This is the swinging left arm of a floor robot: it carries a 70 mm drive wheel on two 6 x 13 x 5 mm ball bearings and drops by 23 degrees about a fixed 4 mm pin, 70 mm ahead of the axle. Measured forward from the axle, and outboard from a plane 1 mm clear of the wheel, it holds a 24.4 mm motor on the wheel's side at 52.6 (8 mm nose, two M3 holes 17 mm apart) and 2.5 mm gear pins at 19.6 and 37.6, with greased gears from 2.4 to 13.3 mm outboard under a separate cover. A fixed web, from 0 to 2.2 mm outboard, stops the arm both ways: 20 mm above the axle when it is up, and 23.9 mm behind the pivot, against the spring's corner, at full drop. The wheel bears 32 N among dust and hair, a spring hooked 60 mm ahead of and 26 mm above the axle pulls rearward with 33 N, and near full drop that corner must press a switch 7.4 mm inboard, 20 mm behind and 20.7 mm above the pivot; 200,000 a year.

One moulding sets every gear centre, the bearings and the pivot, so no fitting is needed between them. PC-ABS is stiff enough and suits the volume. The plate is 2 mm thick, and walls about 1.85 mm thick at the root rise to 13.7 mm round the gears.

An 18 mm boss reaches 12 mm inboard, into the wheel, and takes a bearing from each end. Their centres are 9 mm apart and the wheel's middle is only 2 mm beyond the inner one, which therefore carries 32 × 11 / 9 = 39 N.

The motor's 14 mm deep barrel runs out into the pivot's eye, which is 18 mm long to resist twist. The spring's pin sits in an ear and is shut in by the cover, so it is held at both ends. The pull gives 33 × 26 / 70 = 12 N at the wheel; the other 32 − 12 = 20 N pass from the case's edge, right above the axle, into the fixed web. A 10 mm finger on the ear's inboard side presses the switch.

CAD program (FreeCAD, mm):

```python
"""Left gear case. The origin is on the axle, in the plane 1 mm clear of the wheel; x points forward, z outboard and y down.

It is the mirror image of the right case, which is drawn first, with y up.
"""

import FreeCAD as App
import Part
from FreeCAD import Vector
from math import acos, atan2, cos, degrees, hypot, radians, sin, tan

SIDES = (1, -1)  # the signs of a pair, above and below
THIN = 2.0
DRAFT = 0.6
PILOT_S = 1.75
BOSS_S = 5.2
ARM = 70
PINION = 12
STAGES = ((0.5, 48), (0.6, 48), (0.7, 44))  # module and wheel teeth, from the motor on: 58.7 to 1
SPAN = [m * (PINION + z) / 2 for m, z in STAGES]
GEAR_B_X, GEAR_A_X, MOTOR_X = SPAN[2], SPAN[2] + SPAN[1], sum(SPAN)
CASE_DEPTH = 13.7
GEAR_PIN = 2.5
GEAR_PIN_Z = (-0.6, 15.4)
CASE_SCREWS, MOTOR_SCREW = [(-20, 0), (38, 16), (38, -16)], 8.5
SPRING_EAR = (60, 26)
EAR_R = 4.5


def polar(r, angle, at=(0, 0)):
    return at[0] + r * cos(radians(angle)), at[1] + r * sin(radians(angle))


def narrowing(z0, z1, draft):
    """How far a side moves in between z0 and z1."""
    return abs(z1 - z0) * tan(radians(draft))


def grown(points, by):
    """A convex polygon, given anticlockwise, with its sides moved out."""
    points = [Vector(x, y, 0) for x, y in points]
    out = [(b - a).cross(Vector(0, 0, 1)).normalize() for a, b in zip(points, points[1:] + points[:1])]
    return [p + (m + n) * (by / (1 + m.dot(n))) for p, m, n in zip(points, out[-1:] + out[:-1], out)]


def loft(start, z0, end, z1):
    """The solid between two polygons with the same number of corners."""
    wires = [Part.makePolygon([Vector(p[0], p[1], z) for p in points + points[:1]]) for points, z in ((start, z0), (end, z1))]
    return Part.makeLoft(wires, True, True)


def prism(points, z0, z1, draft=DRAFT):
    """The polygon extruded from z0 to z1; it narrows on the way by the draft."""
    return loft(points, z0, grown(points, -narrowing(z0, z1, draft)), z1)


def turned(profile, at=(0, 0), start=0, sweep=360):
    """The profile (radius, z) revolved about an upright axis."""
    face = Part.Face(Part.makePolygon([Vector(r, 0, z) for r, z in profile + profile[:1]]))
    solid = face.revolve(Vector(0, 0, 0), Vector(0, 0, 1), sweep)
    solid.Placement = App.Placement(Vector(at[0], at[1], 0), App.Rotation(Vector(0, 0, 1), start))
    return solid


def hull(a, b, z0, z1, draft=DRAFT):
    """The outline drawn tight round two circles (x, y, r), extruded from z0 to z1; it narrows on the way by the draft."""
    heading = degrees(atan2(b[1] - a[1], b[0] - a[0]))
    half = degrees(acos((a[2] - b[2]) / hypot(b[0] - a[0], b[1] - a[1])))
    less = narrowing(z0, z1, draft)

    def middle(inset):
        right, left = heading - half, heading + half
        return [a[:2], polar(a[2] - inset, right, a), polar(b[2] - inset, right, b),
                b[:2], polar(b[2] - inset, left, b), polar(a[2] - inset, left, a)]

    def end(c, start, sweep):
        return turned([(0, z0), (c[2], z0), (c[2] - less, z1), (0, z1)], c, start, sweep)

    ends = [end(a, heading + half, 360 - 2 * half), end(b, heading - half, 2 * half)]
    return loft(middle(0), z0, middle(less), z1).multiFuse(ends).removeSplitter()


def rounded(solid, z, r):
    """The solid with the rim of its end at z rounded."""
    return solid.makeFillet(r, [e for e in solid.Edges if all(abs(v.Z - z) < 0.01 for v in e.Vertexes)])


def rooted(solid, r):
    """A round boss from where it leaves a floor at z = 0 downwards, with a cove round its root."""
    floor = Part.makeBox(80, 80, 20, Vector(-40, -40, 0))
    both = floor.fuse(solid)
    root = [e for e in both.Edges if isinstance(e.Curve, Part.Circle) and abs(e.CenterOfMass.z) < 0.01]
    return both.makeFillet(r, root).cut(floor)


def rod(d, z0, z1, at=(0, 0), draft=0):
    base, way = Vector(at[0], at[1], z0), Vector(0, 0, z1 - z0)
    if not draft:
        return Part.makeCylinder(d / 2, abs(z1 - z0), base, way)
    return Part.makeCone(d / 2, d / 2 - narrowing(z0, z1, draft), abs(z1 - z0), base, way)


def rib(a, b, root, z0, z1, draft=DRAFT):
    """A straight wall from a to b, root thick at z0."""
    across = degrees(atan2(b[1] - a[1], b[0] - a[0])) + 90
    return prism([polar(way * root / 2, across, p) for p, way in ((a, -1), (b, -1), (b, 1), (a, 1))], z0, z1, draft)


def boss(at, top, root, d):
    return rod(d, top, root, at, -DRAFT)


def pilot(at, top, d, depth):
    return rod(d + 0.06, top, top - depth, at, 0.5)


def bore(d, z0, z1, at=(0, 0)):
    """A running hole, d wide where its two core pins meet."""
    return rod(d, (z0 + z1) / 2, z0, at, -0.5).fuse(rod(d, (z0 + z1) / 2, z1, at, -0.5))


def bearing_seat(mouth, floor, at=(0, 0)):
    """For a ball bearing of 13: a lead-in, then a seat that tightens by its draft."""
    way = 1 if floor > mouth else -1
    return turned([(0, mouth), (6.8, mouth), (6.5, mouth + way * 0.4), (6.458, floor), (0, floor)], at)


def case_prism(inset, z0, z1, draft=DRAFT):
    """The outline of a gear case, extruded from z0 to z1."""
    nose = [(61 - inset, 7 - inset / 5), (54.5 - inset * 1.09, 22), (-30, 22)]
    around = hull((0, 0, 20 - inset), (MOTOR_X, 0, 14.8 - inset), z0, z1, draft)
    return around.common(prism([*nose, *((x, -y) for x, y in nose[::-1])], z0, z1, draft)).Solids[0]


def case_plate():
    """A gear case's plate, with its screw lugs and the ear for the spring."""
    lugs = [rod(BOSS_S + 1, 0, THIN, p) for p in CASE_SCREWS]
    ear = hull((SPRING_EAR[0] - 5, 8, 5.5), (*SPRING_EAR, EAR_R), 0, THIN, 0)
    return case_prism(0, 0, THIN, 0).multiFuse([*lugs, ear]).removeSplitter()


CASE_PINS = [(GEAR_A_X, 0), (GEAR_B_X, 0), SPRING_EAR]


def make_right_gear_case():
    """The pins and teeth in it are greased for life before the cover goes on, with a silicone grease that PC-ABS stands."""
    part = case_plate().fuse(hull((MOTOR_X, 0, 14.8), (ARM, 0, 5), 0, THIN, 0)).removeSplitter()
    part = part.fuse(case_prism(0.15, THIN, CASE_DEPTH, 0.8)).removeSplitter()
    part = part.cut(rounded(case_prism(THIN, THIN, CASE_DEPTH, -DRAFT), THIN, THIN / 2))
    features = [boss(p, CASE_DEPTH, THIN, BOSS_S) for p in CASE_SCREWS]
    features.append(rib((60, 11.6), (SPRING_EAR[0] + 3.2, SPRING_EAR[1] - 1), 1.7, THIN, CASE_DEPTH))
    part = part.multiFuse(features).removeSplitter()

    # Bearing boss, and the motor's barrel, which runs out into the pivot's eye
    part = part.multiFuse([
        rooted(rod(18, 0, -12, draft=DRAFT), THIN / 2),
        hull((MOTOR_X, 0, 14.6), (ARM, 0, 4.8), 0, -14),
        rod(8.8, -14, -16, (ARM, 0), DRAFT),
    ]).removeSplitter()
    for feature in (
        rod(24.8, 0, -14.1, (MOTOR_X, 0), -DRAFT),
        bearing_seat(THIN, -3),
        bore(10.8, -7, -3),
        bearing_seat(-12, -7),
        bore(4.12, -16, THIN, (ARM, 0)),
        rod(8.1, 0, THIN, (MOTOR_X, 0)),
        *(rod(3.3, 0, THIN, (MOTOR_X, s * MOTOR_SCREW)) for s in SIDES),
        *(pilot(p, CASE_DEPTH, d=PILOT_S, depth=11) for p in CASE_SCREWS),
    ):
        part = part.cut(feature)
    part = part.fuse(rod(4.6, 0, -10, SPRING_EAR, 1))  # the finger that presses the drop switch

    # Blind sockets, in which the pins are shut; the one in the ear runs into the finger
    part = part.multiFuse([rod(4.6, 0, GEAR_PIN_Z[0] - 1.4, p, 1) for p in CASE_PINS[:2]]).removeSplitter()
    for p in CASE_PINS:
        part = part.cut(rod(GEAR_PIN + 0.06, THIN, GEAR_PIN_Z[0] - 0.2, p))
    return part.removeSplitter()


piece = make_right_gear_case()

result = piece.mirror(Vector(0, 0, 0), Vector(0, 1, 0))
Part.show(result)
```
